This is the lower shell of a centrifugal pump that hangs in a laboratory bath, both feeding a hose and stirring the bath. Datum: the shaft's axis and the underside of a flat steel cover that closes the shell from above.

- Impeller: 50 mm in diameter, from 2 to 14 mm below the cover, 3,000 rpm, anticlockwise from above; liquid enters from below.
- Supply tube: 12.7 mm, at x -28, y 42, ending 1.5 mm below the cover.
- Stirring jet: about 10 L/min towards +x, some 20° to the +y side.
- Fixing: M4 screws from below at 38 mm radius, at 60°, 180° and 300°.
- Room: a cooling coil (the evaporator) of 67 mm inside radius surrounds the pump, and its top is 14 mm below the cover where the jet crosses it; a heater lies 32 mm below the cover.
- 0.3 bar; water, glycol, alcohol, silicone oil; -40 to 200 °C.
- 2,500 a year.

Chamber, outlet channel and jet are slow to machine but simple to mould, because the flat cover lets all of them open upwards. PPS with 40% glass suits the liquids and the heat. Walls are 2.5 mm with 1° of draft.

The chamber is 60 mm in diameter and 16 mm deep. This leaves 5 mm round the impeller and 2 mm below its vanes. A 20 mm eye in the floor lets liquid in. A 15 mm wide channel leaves on a tangent, in the direction of rotation, and ends in a round pocket under the supply tube.

The second outlet is a nozzle 5 mm wide and 6 mm high, also on a tangent and aimed 20° off +x. At 0.3 bar, liquid leaves at up to 7.7 m/s; 30 mm² with a flow factor of 0.7 gives about 10 L/min.

An 86 mm flange carries the three 4.5 mm screw holes. The pressure pushes the chamber down with 85 N, or 28 N for each screw. At 18.5 mm overall, the casing stays more than 13 mm above the heater.

CAD program (build123d, mm):

```python
"""Pump casing. The datum, on the shaft's axis at the cover's underside, lies at x 145, y 0, z 429.5."""

from math import acos, cos, degrees, radians, sin
from build123d import *

DECK_Z = 500
SHEET_T = 1.5
M4_CLEAR = 4.5
AXIS_X = 145  # pump, heater and evaporator share this axis
STOP_T = 1
PLATE_Z = DECK_Z + STOP_T
PORT_Y = 42
PORT_DROP_X = 117
POST_L = 70
COVER_D = 86
POSTS = [(AXIS_X + 38 * cos(radians(a)), 38 * sin(radians(a))) for a in (60, 180, 300)]
COVER_Z = PLATE_Z - POST_L - SHEET_T
CASING_BORE, CASING_H, CASING_EYE, CHANNEL_W, CHANNEL_R = 60, 18.5, 20, 15, 21
JET, JET_L, JET_R, JET_ANGLE = (5, 6), 40, 26.5, 20  # the nozzle that stirs the bath: width and height, length, tangent, aim
WALL = 2.5
CUT = Mode.SUBTRACT
CENTRE = [(0, 0)]


def level(z):
    return Plane.XY.offset(z)


def rods(plane, d, spots, length, taper=0, mode=Mode.ADD):
    with BuildSketch(plane) as sketch, Locations(*spots):
        Circle(d / 2)
    extrude(sketch.sketch, length, taper=taper, mode=mode)


def holes(plane, d, spots, reach=2):
    rods(plane.offset(-reach), d, spots, 2 * reach, mode=CUT)


def pads(plane, size, spots, length, r=0, taper=0, mode=Mode.ADD):
    """Rectangles with corner radius r; half their width makes slots or circles of them."""
    with BuildSketch(plane) as sketch, Locations(*spots):
        if not r:
            Rectangle(*size)
        elif r < min(size) / 2:
            RectangleRounded(*size, r)
        elif size[0] == size[1]:
            Circle(r)
        else:
            SlotOverall(max(size), min(size), rotation=90 * (size[1] > size[0]))
    extrude(sketch.sketch, length, taper=taper, mode=mode)


def volute(z, grow, depth, taper=0, mode=Mode.ADD):
    """The impeller's chamber and the channel that leaves it on a tangent for the supply tube."""
    centre, outlet = Vector(AXIS_X, 0, z), Vector(PORT_DROP_X, PORT_Y, z)
    ray = outlet - centre
    start = centre + ray.normalized().rotate(Axis.Z, -degrees(acos(CHANNEL_R / ray.length))) * CHANNEL_R
    width = CHANNEL_W + 2 * grow
    rods(Plane(centre), CASING_BORE + 2 * grow, CENTRE, depth, taper, mode)
    pads(Plane((start + outlet) / 2, x_dir=outlet - start), ((outlet - start).length + width, width), CENTRE, depth, width / 2, taper, mode)


def nozzle(grow, depth, taper=0, mode=Mode.ADD):
    """A second outlet on a tangent, aimed over the evaporator at the work space."""
    length = JET_L + 2 * (mode == CUT)
    pads(Plane((AXIS_X, 0, COVER_Z)).rotated((0, 0, JET_ANGLE)), (length, JET[0] + 2 * grow), [(length / 2, -JET_R)], depth, min(grow, 1), taper, mode)


def casing_body():
    with BuildPart() as part:
        volute(COVER_Z, WALL, -CASING_H, 1)
        nozzle(WALL, -JET[1] - WALL, 1)
        rods(level(COVER_Z), COVER_D, [(AXIS_X, 0)], -WALL, 1)
    return part.part


with BuildPart() as part:
    add(casing_body())
    volute(COVER_Z, 0, WALL - CASING_H, 1, CUT)
    holes(level(COVER_Z - CASING_H), CASING_EYE, [(AXIS_X, 0)], 3)
    nozzle(0, -JET[1], 1, CUT)
    holes(level(COVER_Z), M4_CLEAR, POSTS, 3)

result = part.part
```
